Two forks of a pallet robot run out side by side on one carriage, and a single shaft across it must keep them square. Measured from its middle, it turns in plain bushes at 298 to 309.5 mm on both sides. A pinion with a pitch radius of 32 mm sits outside each bush, its hub from 310 to 320 mm and its teeth out to 332. A reducer with a hollow output of 20 mm bore drives the shaft, with its cross pin 172 mm to the right. Covers over the pinions leave 334 mm on either side. The racks take 1.07 kN together in steady running and 3.2 kN at peak. The shaft has to go in sideways, through carriage and reducer, when both are already in place. Volume: 200 a year.

Sliding in from the side through bushes and reducer rules out any collar or step, so the shaft is plain 20 mm bar from end to end, 664 mm long, with 1 mm chamfers to lead it in. Its ends are flush with the pinions.

Stiffness matters more than strength, because the drive enters off the middle. One pinion's pin is 143 mm from the reducer's, the other's 487. In steady running each takes 17 N m, and the difference in twist is 17,100 x 344 / (80,000 x 15,708) = 0.0047 rad, or 0.15 mm at the racks. At peak, if one side took all 102 N m, the section through a cross hole would see about 82 MPa of shear.

Ground C45 bar has the running surface already, and composite bushes do not need it hardened. That also leaves it easy to drill. Three 5 mm cross holes, at 315 mm on either side and at 172, take spring pins. At the reducer's pin the peak force is 102 N m / 20 mm = 5.1 kN on each shear face.

CAD program (build123d, mm):

```python
"""Cross shaft, about its middle; Z runs to the left and X up."""

import math
from build123d import *

AFT = (-1, 0, 0)
UP = (0, 0, 1)
CHAMFER = 1
SHAFT_D = 20
SHAFT_HALF = 332
PINION_HUB = 10
PINION_W = 12
CROSS_PIN_D = 5
PINION_Y = SHAFT_HALF - PINION_HUB - PINION_W
REACH_PIN_Y = 43
FORK_Y = 215
LOW = (Align.CENTER, Align.CENTER, Align.MIN)


def at(x, y, z, axis=UP, x_dir=None):
    """A place whose Z lies along axis."""
    return Plane((x, y, z), x_dir=x_dir, z_dir=axis).location


def drill(spots, way, d, depth, point=False):
    """Holes from spots along way, in the open part; a blind one ends in the drill's point."""
    with Locations(*[at(*spot, way) for spot in spots]):
        Cylinder(d / 2, depth, align=LOW, mode=Mode.SUBTRACT)
        if point:
            with Locations((0, 0, depth)):
                Cone(d / 2, 0, d / 2 / math.tan(math.radians(59)), align=LOW, mode=Mode.SUBTRACT)


with BuildPart() as shaft:
    Cylinder(SHAFT_D / 2, 2 * SHAFT_HALF)
    chamfer(shaft.edges().filter_by(GeomType.CIRCLE), CHAMFER)
    drill([(SHAFT_D / 2, 0, z) for z in (PINION_Y + PINION_HUB / 2, -PINION_Y - PINION_HUB / 2, REACH_PIN_Y - FORK_Y)], AFT, CROSS_PIN_D, SHAFT_D)

result = shaft.part
```
